- Job: the stand and both feet of a toy batter 305 mm tall, which a child strikes on the head and slides about on a table.
- Datum: the table, under the figure's upright axis; the front is −y.
- Trousers: their hem is 50 mm up. It has two openings 21.7 mm wide, centred at x = ±20.5 mm, y = 0.
- Trouser posts: 7 mm round, along y, at x = ±20.5 mm and 59 mm up. They come from front and back, and their tips stop 7 mm from the axis plane.
- Look: the left foot (+x) points forward, the right one toward −x, where the bat is.
- Loads: 50 N on the head, leaning up to 5° any way, without tipping; 300 N straight down in abuse.
- Side slides in the tool: two at most.
- Quantity: 200,000 a year.

A 5° lean at 305 mm moves the push 27 mm sideways at the table. The plate's nearest edge is 33 mm behind the axis, which allows 6.2°. The plate is 125 mm square and set off toward −x, because the right shoe ends 71.5 mm out on that side.

Plate, shoes and ankles are one ABS moulding, so no joint lies between ankles and table. It is cored from below to 1.8 mm walls. The shoes' walls and a grid of 1.2 mm ribs reach down to the table and keep the 5 mm plate flat. In each shoe a 1.5 mm rib stands under the ankle's front wall, which would otherwise press on the shoe's thin roof.

The ankles are 22 mm square with half a degree of draft, and enter the trousers by 16 mm. Two slides form their 7.2 mm cross holes for the posts. The underside is bare plastic, so that it slides.

The model, in FreeCAD:

```python
"""Base."""

import math

import FreeCAD as App
import Part
from FreeCAD import Vector

WALL = 1.8
DRAFT = 2.0
RIB_DRAFT = 0.5
RIB, THIN_RIB, ROOT_R = 1.5, 1.2, 0.6  # ribs at their root
BASE_SIDE, BASE_H, BASE_R, BASE_EDGE_R = 125, 5, 4, 1
BASE_AT = (-15, -29.5)
BASE_RIBS, BASE_RIB_PITCH = 4, 22  # each way
SHOE_HEEL, SHOE_BALL, SHOE_TOE, SHOE_W, TOE_W = 16.2, 12, 51, 33, 26.5  # lengths from the ankle's middle
SHOE_TOP, TOE_TOP, TOE_DROP, INSTEP, TOE_CAP = 25.5, 23.5, 5, 14, 39
SHOE_CORNER_R, SHOE_EDGE_R, SHOE_BLEND_R = 5.5, 3.2, 1
ANKLE_X, ANKLE_W, ANKLE_R = 20.5, 22, 3.5
ANKLE_TOP = 66
HEM_Z = 50
LEGS_EDGE_R = 2.8
KEY_D = 7
KEY_PLAY = 0.1
ANKLE_KEY_Z = 9

Z = Vector(0, 0, 1)


def shrink(height, draft):
    """How far a drafted side moves in over this height."""
    return height * math.tan(math.radians(draft))


def outline(arcs, z, d):
    """A wire at z, d inside these arcs (x, y, radius, start, end) and the lines between them."""
    arcs = [Part.makeCircle(r - d, Vector(x, y, z), Z, start, end) for x, y, r, start, end in arcs]
    edges = []
    for arc, following in zip(arcs, arcs[1:] + arcs[:1]):
        edges.append(arc)
        a, b = arc.valueAt(arc.LastParameter), following.valueAt(following.FirstParameter)
        if a.distanceToPoint(b) > 1e-5:
            edges.append(Part.makeLine(a, b))
    return Part.Wire(edges)


def drafted(arcs, z0, z1, draft, d=0.0):
    """A solid from z0, where it is d inside the arcs, drafted toward z1."""
    tip = d + shrink(abs(z1 - z0), draft)
    return Part.makeLoft([outline(arcs, z0, d), outline(arcs, z1, tip)], True, True)


def rounded_square(side, r, x=0, y=0):
    c = side / 2 - r
    return [
        (x + c, y + c, r, 0, 90),
        (x - c, y + c, r, 90, 180),
        (x - c, y - c, r, 180, 270),
        (x + c, y - c, r, 270, 360),
    ]


def rib(length, width, root, draft):
    """A rib along X, of this section at z = root, drafted toward the table."""
    wires = []
    for z, d in ((root, 0), (0, shrink(root, draft))):
        x, y = length / 2 - d, width / 2 - d
        wires.append(Part.makePolygon([Vector(-x, -y, z), Vector(x, -y, z), Vector(x, y, z), Vector(-x, y, z), Vector(-x, -y, z)]))
    return Part.makeLoft(wires, True, True)


def edges_at(solid, z):
    return [e for e in solid.Edges if abs(e.CenterOfMass.z - z) < 0.001]


def holes_in(solid, z):
    """The edges round whatever rises from the level faces at z."""
    return [
        e
        for face in solid.Faces
        for wire in face.Wires
        if not wire.isSame(face.OuterWire)
        for e in wire.Edges
        if abs(e.CenterOfMass.z - z) < 0.01
    ]


SHOES = (
    App.Placement(Vector(ANKLE_X, 0, 0), App.Rotation(Z, 0)),
    App.Placement(Vector(-ANKLE_X, 0, 0), App.Rotation(Z, -90)),
)


def shoe_plan(inset):
    """The arcs of a shoe's outline on the table."""
    w, t, toe, heel = SHOE_W / 2 - inset, TOE_W / 2 - inset, inset - SHOE_TOE, SHOE_HEEL - inset
    r = SHOE_CORNER_R - inset
    # The sides curve in from the ball to the toe
    side_r = ((w - t) ** 2 + (toe + SHOE_BALL) ** 2) / (2 * (w - t))
    side_x = w - side_r
    drop = -SHOE_BALL - (toe + r)
    toe_x = side_x + math.sqrt((side_r - r) ** 2 - drop**2)
    turn = math.degrees(math.asin(drop / (side_r - r)))
    return [
        (side_x, -SHOE_BALL, side_r, -turn, 0),
        (w - r, heel - r, r, 0, 90),
        (r - w, heel - r, r, 90, 180),
        (-side_x, -SHOE_BALL, side_r, 180, 180 + turn),
        (-toe_x, toe + r, r, 180 + turn, 270),
        (toe_x, toe + r, r, 270, 360 - turn),
    ]


def shoe(inset):
    """A shoe with its ankle, toe toward -Y."""
    high, low = SHOE_TOP - inset, TOE_TOP - inset
    s = drafted(shoe_plan(inset), 0, SHOE_TOP + 1, DRAFT)

    # Everything above the toe cap and the instep
    x = -SHOE_W
    nose = Vector(x, -SHOE_TOE - 1, low - TOE_DROP)
    cap, instep = Vector(x, -TOE_CAP, low), Vector(x, -INSTEP, high)
    run = cap.y - nose.y
    nose_r = (run**2 + TOE_DROP**2) / (2 * TOE_DROP)
    half = math.atan2(TOE_DROP, run)
    middle = Vector(x, cap.y - nose_r * math.sin(half), low - nose_r * (1 - math.cos(half)))
    lines = Part.makePolygon([instep, Vector(x, SHOE_TOE, high), Vector(x, SHOE_TOE, ANKLE_TOP), Vector(x, nose.y, ANKLE_TOP), nose])
    curve = Part.BSplineCurve()
    curve.interpolate(Points=[cap, instep], InitialTangent=Vector(0, 1, 0), FinalTangent=Vector(0, 1, 0))
    profile = Part.Wire(lines.Edges + [Part.Arc(nose, middle, cap).toShape(), curve.toShape()])
    s = s.cut(Part.Face(profile).extrude(Vector(2 * SHOE_W, 0, 0)))

    # The fillet runs on from the heel all round the top
    heel_edge = max(edges_at(s, high), key=lambda e: e.CenterOfMass.y)
    s = s.makeFillet(SHOE_EDGE_R - inset, [heel_edge])

    top = high + ANKLE_TOP - SHOE_TOP
    ankle = drafted(rounded_square(ANKLE_W - 2 * inset, ANKLE_R - inset), high, top, RIB_DRAFT)
    ankle = ankle.makeFillet(LEGS_EDGE_R - inset, edges_at(ankle, top))
    s = s.fuse(ankle).removeSplitter()
    if not inset:
        s = s.makeFillet(SHOE_BLEND_R, holes_in(s, high))
    return s


def plate(inset):
    top = BASE_H - inset
    p = drafted(rounded_square(BASE_SIDE - 2 * inset, BASE_R - inset, *BASE_AT), 0, top, DRAFT)
    return p.makeFillet(ROOT_R if inset else BASE_EDGE_R, edges_at(p, top))


under = BASE_H - WALL
below = Part.makeBox(200, 200, under + 10, Vector(-100, -100, -10))
outer, room = shoe(0).cut(below), shoe(WALL)
sole = drafted(shoe_plan(0), under, 0, DRAFT, shrink(under, DRAFT))
cross_rib = rib(SHOE_W, RIB, SHOE_TOP - WALL / 2, RIB_DRAFT)
cross_rib = cross_rib.translated(Vector(0, (WALL - ANKLE_W) / 2, 0)).common(shoe(WALL / 2))

p = plate(0).cut(plate(WALL))
for place in SHOES:
    p = p.fuse(outer.transformed(place.toMatrix()))
p = p.removeSplitter()
p = p.makeFillet(SHOE_BLEND_R, holes_in(p, BASE_H))

# The shoes' walls, a grid of ribs and a rib under each ankle reach the table
for place in SHOES:
    p = p.fuse(sole.transformed(place.toMatrix())).removeSplitter()
base_rib = rib(BASE_SIDE - WALL, THIN_RIB, under, DRAFT)
for turn in (0, 90):
    place = App.Placement(Vector(*BASE_AT, 0), App.Rotation(Z, turn))
    ribs = []
    for i in range(BASE_RIBS):
        y = (i - (BASE_RIBS - 1) / 2) * BASE_RIB_PITCH
        ribs.append(base_rib.translated(Vector(0, y, 0)).transformed(place.toMatrix()))
    p = p.multiFuse(ribs).removeSplitter()
for place in SHOES:
    p = p.cut(room.transformed(place.toMatrix()))
    p = p.fuse(cross_rib.transformed(place.toMatrix())).removeSplitter()

# Holes for the key posts of the legs
for side in (1, -1):
    at = Vector(side * ANKLE_X, -ANKLE_W, HEM_Z + ANKLE_KEY_Z)
    p = p.cut(Part.makeCylinder(KEY_D / 2 + KEY_PLAY, 2 * ANKLE_W, at, Vector(0, 1, 0)))

result = p.removeSplitter()
Part.show(result)
```
